Design the housing that carries a track sprocket's shaft outside the hull. Zero is the outer face of the 15 mm hull plate; outward is positive.

- Inside, a motor housing offers a 130 mm bore from -16.5 to -28; its first 1.8 mm flare to 132 mm at the mouth, to lead an O-ring in. The part must centre in it and seal, and may shift 1 mm either way along the axis when shimmed.
- The plate has a 134 mm hole and six 10 mm holes on a 153 mm circle for M8 screws.
- A reducer, 118 mm across, reaches +17.
- The shaft runs in two 6207 bearings (72 × 17), at +23 to +40 and +62 to +79, and a 50 × 72 × 8 seal at +81 to +89.
- Belt pull is 3.2 kN at +100, in a fixed direction.
- The belt runs round it at 97 mm radius, its guides at 77 mm from +73.

Mud and water outside. 40 a year.

Concentricity decides this part: pilot, bearing seats and seal seat have to share one axis, so it is turned from 6061 bar.

The 129.95 mm pilot reaches 25 mm in. It enters the housing by 8.5 mm, of which 6.7 mm lie beyond the flared mouth and centre it, and stops 3 mm short of its floor, which leaves room for the shim's 1 mm. An O-ring groove lies in the engaged length. The 134 mm plate hole touches nothing.

A 168 mm flange, 12 mm thick, takes the six screws. Inside, a 120 mm bore clears the reducer by 1 mm all round and 3 mm at its end. The nose is 92 mm across, well inside the belt's guides. Where it leaves the 132 mm step, 3.2 kN × 71 mm gives only about 5 MPa, and 6061-T6 yields at 240 MPa, so it is strong enough.

Both bearings stop against a 62 mm land between their 71.98 mm seats. Aluminium loosens on them when warm. That is acceptable here, because the outer rings stand still under a load of fixed direction and do not creep.

The part in CadQuery (millimetres):

```python
"""Bell. z points outward from the pilot's inner end; the hull plate's outer face, the brief's zero, is at z = 25."""

import cadquery as cq

CLEAR = {3: 3.4, 4: 4.5, 5: 5.5, 6: 6.6, 8: 9, 10: 11, 12: 13.5, 16: 18, 20: 20.5}
TUB_X, SIDE_T = 170, 15
SIDE_X = TUB_X + SIDE_T
NECK_D = 168
PILOT_D = 130
BELL_X = 160

edge = 0.5  # lead-in chamfers
pilot_r = (PILOT_D - 0.05) / 2
neck_r = NECK_D / 2
seat_r = 71.98 / 2  # two 6207, N7
z0 = SIDE_X - BELL_X
z1 = z0 + 12
z2 = z1 + 17
z3 = z2 + 60

# The half section as (radius, z): up the outside, then down the bore
profile = [
    (pilot_r - edge, 0), (pilot_r, edge),
    (pilot_r, z0),
    (neck_r - edge, z0), (neck_r, z0 + edge),
    (neck_r, z1 - edge), (neck_r - edge, z1),
    (66, z1),
    (66, z2 - edge), (66 - edge, z2),
    (46, z2),
    (46, z3 - edge), (46 - edge, z3),
    (seat_r + edge, z3), (seat_r, z3 - edge),
    (seat_r, 87),
    (31 + edge, 87), (31, 87 - edge),
    (31, 65 + edge), (31 + edge, 65),
    (seat_r, 65),
    (seat_r, 45 + edge), (seat_r + edge, 45),
    (60, 45),
    (60, edge), (60 + edge, 0),
]
bell = cq.Workplane("XZ").polyline(profile).close().revolve(360, (0, 0, 0), (0, 1, 0))

# O-ring groove in the pilot
groove = (
    cq.Workplane("XY", origin=(0, 0, 1.5))
    .circle(neck_r)
    .circle(126.85 / 2)
    .extrude(2.65)
)

# Screw holes through the flange
screws = (
    cq.Workplane("XY", origin=(0, 0, z1))
    .polarArray(153 / 2, 30, 360, 6)
    .circle(CLEAR[8] / 2)
    .extrude(-12)
)

result = bell.cut(groove).cut(screws)
```
